Job: the hand lever of a latch on a glass jar. Take the pivot pin's axis as datum.

- The pin is 3 mm thick, with a 2.4 mm end that is fixed in one side of the lever. Wire eyes fill the middle 18 mm of it.
- The jar's neck is a cylinder of 56.5 mm radius, its axis 62.5 mm behind the pin; it ends 13.9 mm below the pin. Lower down, the body's flat face lies 2.5 mm behind the pin.
- A wire loop with inturned 2.4 mm tips pivots in the lever. Its legs are 25.6 mm apart inside. Latched, its far bar sits 20.1 mm above and 0.8 mm in front of the pin, 32.9 mm from its pivot, pulling with 60 N.

The lever must lock itself by geometry and close with under 20 N at the finger. Shut, it may be slapped with 45 N at its end. Wet hands, dishwasher; 200,000 a year.

The loop's pull should hold the lever shut, so its pivot goes 12.5 mm below the pin and 3.4 mm toward the jar, 13° past dead centre. Flats on both cheeks then stop on the round neck. Below the stop the cheeks step back to clear the body.

With 52 mm of length against a 13 mm crank, closing needs at most 60 × 13 / 52 = 15 N.

I make it as a channel of 1 mm quarter-hard 304 in a progressive die, then tumble and passivate it. It is 21 mm over the cheeks. The thumb pad is 24 mm wide, which still passes inside the loop, and is stepped outward to leave 13 mm behind it for a fingertip. Bend radii are at least one thickness, with 1.5 mm reliefs where the cheeks end. There the web is 15.5 mm wide, and the slap gives 45 × 20.2 / 2.58 mm³ = 350 MPa, which the strip stands.

One cheek has a 3.2 mm hole for the pin's shank, the other 2.5 mm for its thin end.

The model, in CadQuery:

```python
"""Lever."""

from math import radians, sin, sqrt, tan
import cadquery as cq

FLANGE_D = 113
WIRE = 2.4
PLAY = 0.4  # in the pivots, on the diameter
PIN_HOLE = 3.2
TENON_HOLE = 2.5
PIN_Y = -62.5
STRIP, STRIP_R, LEVER_W = 1, 1, 21
WEB_Y, PAD_Y, PAD_W, PAD_R = -6.5, -11.5, 24, 6
PIVOT_Y, PIVOT_Z = 3.4, -12.5  # the catch loop's holes, 13 degrees past dead centre
WEB_TOP, CHEEK_END, STEP_Z, LEVER_L = -1.5, -31, -35.5, 52
STEP_ANGLE, STEP_R, RELIEF, RELIEF_R = 75, 1.5, 1.5, 1
STOP_Y = -PIN_Y - sqrt((FLANGE_D / 2) ** 2 - (LEVER_W / 2 - STRIP) ** 2)
CHEEK = [(-3.5, WEB_TOP, 0.8), (-3.5, 3.5, 3), (3, 3.5, 3), (STOP_Y, -9, 6), (STOP_Y, -15.3, 3), (-1, -20, 6), (-3, CHEEK_END, 1)]


def outline(workplane, corners):
    """Closed outline through corners (x, y, radius); the first one is sharp."""
    path = workplane.moveTo(*corners[0][:2])
    for before, (x, y, r), after in zip(corners, corners[1:], corners[2:] + corners[:1]):
        if r == 0:
            path = path.lineTo(x, y)
            continue
        corner = cq.Vector(x, y)
        back = (cq.Vector(*before[:2]) - corner).normalized()
        ahead = (cq.Vector(*after[:2]) - corner).normalized()
        half = back.getAngle(ahead) / 2
        start = corner + back * (r / tan(half))
        middle = corner + (back + ahead).normalized() * (r / sin(half) - r)
        end = corner + ahead * (r / tan(half))
        path = path.lineTo(start.x, start.y).threePointArc((middle.x, middle.y), (end.x, end.y))
    return path.close()


outer_r = STRIP + STRIP_R
flat_w, pad_z = LEVER_W - 2 * outer_r, STEP_Z - (WEB_Y - PAD_Y) / tan(radians(STEP_ANGLE))

# web, step and thumb pad
miter = STRIP / 2 * tan(radians(STEP_ANGLE / 2))
web = [
    (WEB_Y, WEB_TOP, 0),
    (WEB_Y, STEP_Z + miter, STEP_R),
    (PAD_Y, pad_z + miter, STEP_R + STRIP),
    (PAD_Y, -LEVER_L, 0),
    (PAD_Y + STRIP, -LEVER_L, 0),
    (PAD_Y + STRIP, pad_z - miter, STEP_R),
    (WEB_Y + STRIP, STEP_Z - miter, STEP_R + STRIP),
    (WEB_Y + STRIP, WEB_TOP, 0),
]
lever = outline(cq.Workplane("YZ"), web).extrude(PAD_W / 2, both=True)
lever = lever.edges("|Y and <Z").fillet(PAD_R)

# room for the bends, with their reliefs
room = (
    cq.Workplane("XZ")
    .pushPoints([(side * PAD_W / 2, 0) for side in (1, -1)])
    .rect(PAD_W - flat_w, -2 * CHEEK_END)
    .extrude(-PAD_Y)
)
reliefs = (
    cq.Workplane("XZ")
    .pushPoints([(side * PAD_W / 2, CHEEK_END - RELIEF / 2) for side in (1, -1)])
    .slot2D(PAD_W - flat_w + RELIEF, RELIEF)
    .extrude(-PAD_Y)
)
lever = lever.cut(room).cut(reliefs)
lever = lever.edges("|Y").edges(">X or <X").edges(">Z").fillet(RELIEF_R)

# the two bends
bend_x, bend_y = flat_w / 2, WEB_Y + outer_r
bend = (
    cq.Workplane("XY", origin=(bend_x, bend_y, CHEEK_END))
    .moveTo(0, -outer_r)
    .threePointArc((outer_r * sqrt(0.5), -outer_r * sqrt(0.5)), (outer_r, 0))
    .lineTo(STRIP_R, 0)
    .threePointArc((STRIP_R * sqrt(0.5), -STRIP_R * sqrt(0.5)), (0, -STRIP_R))
    .close()
    .extrude(WEB_TOP - CHEEK_END)
)
lever = lever.union(bend).union(bend.mirror("YZ"))

# cheeks
ends = (WEB_Y + outer_r, WEB_TOP, 0), (WEB_Y + outer_r, CHEEK_END, 0)
cheek = (
    outline(cq.Workplane("YZ", origin=((LEVER_W - STRIP) / 2, 0, 0)), [ends[0], *CHEEK, ends[1]])
    .moveTo(0, 0)
    .circle(TENON_HOLE / 2)
    .moveTo(PIVOT_Y, PIVOT_Z)
    .circle((WIRE + PLAY) / 2)
    .extrude(STRIP / 2, both=True)
)
lever = lever.union(cheek).union(cheek.mirror("YZ"))

# the pin's shank passes through one cheek only
lever = lever.cut(cq.Workplane("YZ").circle(PIN_HOLE / 2).extrude(LEVER_W))

result = lever
```
